The front of a bench power supply needs a clear window over its two-line display, which floats at up to 300 V and must stay insulated from the earthed front plate, with 4 mm of surface between the plate's standoffs and the display's board. From the centre of the plate's 105.5 × 29.5 mm opening, and back from its inner face, four 4.2 mm standoffs on a 115 × 37 mm grid end at 6.1 mm, the 122 × 44 mm board starts at 10.1 mm, held to them by nylon M3 screws, its 109 × 32 mm steel frame reaches forward to 2.5 mm, and a control board's edge passes 28 mm below. The plate is 1.9 mm thick, under a glued film with a 99 × 24 mm opening; a leaning palm puts about 150 × 29 / 80 = 54 N on the window, buffer and 70% ethanol reach it, and 2,000 are needed a year.

The window must be clear, tough and insulating, and it needs sleeves round the standoffs. At 2,000 a year I mould it in polycarbonate, in a polished tool.

The 105 × 29 mm pane clears the opening by 0.25 mm all round and ends flush with the plate, so the film lies flat and seals its rim. Behind the plate, a 123 × 45 mm flange covers the whole display board. Four sleeves slip over the standoffs and run 4 mm past them to the board, which gives the surface distance asked for. They are 7.2 mm across, because the frame's corners lie only 3.9 mm from the standoffs' axes.

A pocket behind the pane keeps pane and flange both 2.2 mm thick. Left solid, the middle would be 4.1 mm and could sink visibly.

Under a palm the window bends until it meets the display's frame, 0.3 mm behind the flange. That contact, and repeated wiping with ethanol, are to be tested.

The part in FreeCAD (millimetres):

```python
"""Window. The pane lies flush in the plate. The display floats with the output, so flange and sleeves keep it off the earthed plate and standoffs."""

import math

import FreeCAD as App
import Part
from FreeCAD import Vector

BLEND = 0.6
DRAFT = 1
PLATE_T = 1.9
LCD_GRID = (115, 37, 2, 2)
LCD_DEEP = 12
WINDOW, WINDOW_R, WINDOW_T, WINDOW_RIM, SLEEVE, SLEEVE_BORE = (105, 29), 1, 2.2, 1.4, 7.2, 4.5


def rounded_rectangle(length, width, radius, z):
    x, y = length / 2, width / 2
    cx, cy = x - radius, y - radius
    up = Vector(0, 0, 1)
    return Part.Wire([
        Part.makeLine(Vector(-cx, -y, z), Vector(cx, -y, z)),
        Part.makeCircle(radius, Vector(cx, -cy, z), up, 270, 360),
        Part.makeLine(Vector(x, -cy, z), Vector(x, cy, z)),
        Part.makeCircle(radius, Vector(cx, cy, z), up, 0, 90),
        Part.makeLine(Vector(cx, y, z), Vector(-cx, y, z)),
        Part.makeCircle(radius, Vector(-cx, cy, z), up, 90, 180),
        Part.makeLine(Vector(-x, cy, z), Vector(-x, -cy, z)),
        Part.makeCircle(radius, Vector(-cx, -cy, z), up, 180, 270),
    ])


def drafted_block(length, width, radius, z, height):
    inset = abs(height) * math.tan(math.radians(DRAFT))
    start = rounded_rectangle(length, width, radius, z)
    end = rounded_rectangle(length - 2 * inset, width - 2 * inset, radius - inset, z + height)
    return Part.makeLoft([start, end], True, True)


deep = LCD_DEEP - PLATE_T
pane = drafted_block(*WINDOW, WINDOW_R, 0, PLATE_T)
flange = drafted_block(LCD_GRID[0] + SLEEVE + 1, LCD_GRID[1] + SLEEVE + 1, SLEEVE / 2, 0, -WINDOW_T)

pocket = drafted_block(WINDOW[0] - 2 * WINDOW_RIM, WINDOW[1] - 2 * WINDOW_RIM, WINDOW_R, -WINDOW_T, PLATE_T)
pocket_top = PLATE_T - WINDOW_T
pocket = pocket.makeFillet(BLEND, [e for e in pocket.Edges if abs(e.CenterOfMass.z - pocket_top) < 0.01])

window = flange.fuse(pane).removeSplitter().cut(pocket)

sleeves, bores = [], []
for x in (-LCD_GRID[0] / 2, LCD_GRID[0] / 2):
    for y in (-LCD_GRID[1] / 2, LCD_GRID[1] / 2):
        base = Vector(x, y, -deep)
        sleeves.append(Part.makeCone(SLEEVE / 2 - 0.12, SLEEVE / 2, deep, base))
        bores.append(Part.makeCone(SLEEVE_BORE / 2 + 0.12, SLEEVE_BORE / 2, deep, base))

window = window.multiFuse(sleeves).removeSplitter()
result = window.cut(bores).removeSplitter()
Part.show(result)
```
